- Dresses the short steel column between a cart's deck and the pedestal block above it.
- Datum: column axis at the deck surface, x to the rear.
- The column is 101.6 mm across here. Its welded head, higher up, is 109.7 mm across, and the sleeve must pass over it from above.
- The deck has a 111 mm hole round the column, which must be covered.
- The block's flat underside is 77 mm above the deck and reaches 80 mm from the axis to the front, sides and rear.
- A collar 6 mm thick is glued under the block and comes down round the sleeve's top. Its opening reaches 58.4 mm from the axis to the front and sides and 65.4 mm to the rear, with 12.4 mm corners.
- A steel cover plate on the deck, 4.76 mm high and 122 mm wide, ends square at x = 68.5.
- The column carries the load; the sleeve sees only knocks and wiping.
- 60 a year.

The column's head decides the inside. With 55.5 mm from axis to wall, the sleeve passes the 109.7 mm head with 0.65 mm to spare, so it can stay in one piece without a seam.

A 2.5 mm wall makes it 58 mm to the front and sides. The rear is flat at 65 mm with 12 mm corners, because the deck plate ends square there and a round sleeve would leave open wedges beside it.

At the foot a small flare adds 3 mm all round. It widens the bonding face on the deck outside the 111 mm hole, and brings the rear to 68 mm, 0.5 mm from the plate. The sleeve is 75 mm high and ends 2 mm under the block. At the full 77 mm there would be no gap: a print 0.3 mm too tall, or the bond under its foot, would hold the block off the column's head. The collar still overlaps its top by 4 mm and hides the 2 mm gap.

With that gap it carries nothing, so PA12 printed from powder and painted dark is enough, and the flare costs no extra step.

CAD program (CadQuery, mm):

```python
"""Column sleeve. z is counted from the floor: the deck's surface, the brief's datum, lies at 696."""

import cadquery as cq

DECK_TOP = 696
SLEEVE_R, SLEEVE_REAR, SLEEVE_WALL = 58, 65, 2.5
BLOCK_Z = 773
SLEEVE_GAP = 2  # under the block, which rests on the column's head alone
SLEEVE_FLARE = 3


def nosed(r, rear, corner):
    """A plan with a half-round nose toward -x and two rounded rear corners."""
    return (
        cq.Workplane("XY", origin=(0, 0, DECK_TOP))
        .moveTo(0, -r)
        .lineTo(rear - corner, -r)
        .tangentArcPoint((rear, corner - r), relative=False)
        .lineTo(rear, r - corner)
        .tangentArcPoint((rear - corner, r), relative=False)
        .lineTo(0, r)
        .threePointArc((-r, 0), (0, -r))
        .close()
    )


sleeve = nosed(SLEEVE_R, SLEEVE_REAR, 12).extrude(BLOCK_Z - SLEEVE_GAP - DECK_TOP)
sleeve = sleeve.union(
    nosed(SLEEVE_R + SLEEVE_FLARE, SLEEVE_REAR + SLEEVE_FLARE, 12 + SLEEVE_FLARE).extrude(2 * SLEEVE_FLARE, taper=35)
)
sleeve = sleeve.cut(
    nosed(SLEEVE_R - SLEEVE_WALL, SLEEVE_REAR - SLEEVE_WALL, 12 - SLEEVE_WALL).extrude(BLOCK_Z - DECK_TOP)
)

result = sleeve
```
